Background: a steel band passes behind a forklift mast and ties its two uprights. A sideways push on an upright tries to open the band's corners. This piece reinforces one corner.

Requirements:
- The band is flat bar, 20 mm thick and 65 mm high, bent through 90° with an outside radius of 80 mm.
- The inside of the bend is taken by another plate, so only the outside is free.
- Nothing may stand proud of the band's two flat outer faces.
- Height available: the band's own 65 mm.
- Bending moment at the corner: 1.0 kN m.
- One shape for the left and right corners, 240 a year in all.

Alone, the band has a section modulus of 65 x 20² / 6 = 4,330 mm³, so 1.0 kN m gives 231 MPa in the bend. The free space is the gap between the rounded bend and the sharp corner where its flat faces would meet. The rib fills part of that gap.

Its inner edge follows the 80 mm radius. Its outer edges lie flush with the band's faces and meet in a 45 mm radius. At the middle of the bend this adds 14.5 mm of depth. Over a rib 20 mm thick, the section there becomes about 2.7 times as stiff and its stress falls to about 180 MPa.

The legs end 58 mm from the sharp corner, where the rib is only 3 mm deep, so stiffness changes gradually. The peak stress does not fall, though: with the full 1.0 kN m at those ends, the rib's thin edge sees about 245 MPa, and the bare band beyond them 231 MPa. Band and rib are both S355, which yields at 345 MPa in this thickness, so the corner holds with a factor of 1.4. What the rib gains is stiffness. Cut from S355 plate, it is symmetrical and turns over for the other side.

The model, in CadQuery:

```python
"""Band rib. Stiffens the band's corner."""

import cadquery as cq

MAST_Y = 345
BAND_T = 20
BAND_X = -5
BAND_RIB_T = 20

x, y, r = BAND_X - BAND_T / 2, MAST_Y + BAND_T, 70 + BAND_T / 2
side = r - 22

# The band's round outer face
band = cq.Workplane("XY").center(x + r, y - r).circle(r).extrude(BAND_RIB_T)

result = (
    cq.Workplane("XY", origin=(x, y - side, 0))
    .box(side, side, BAND_RIB_T, centered=False)
    .edges("|Z").edges("<X").edges(">Y")
    .fillet(45)
    .cut(band)
)
```
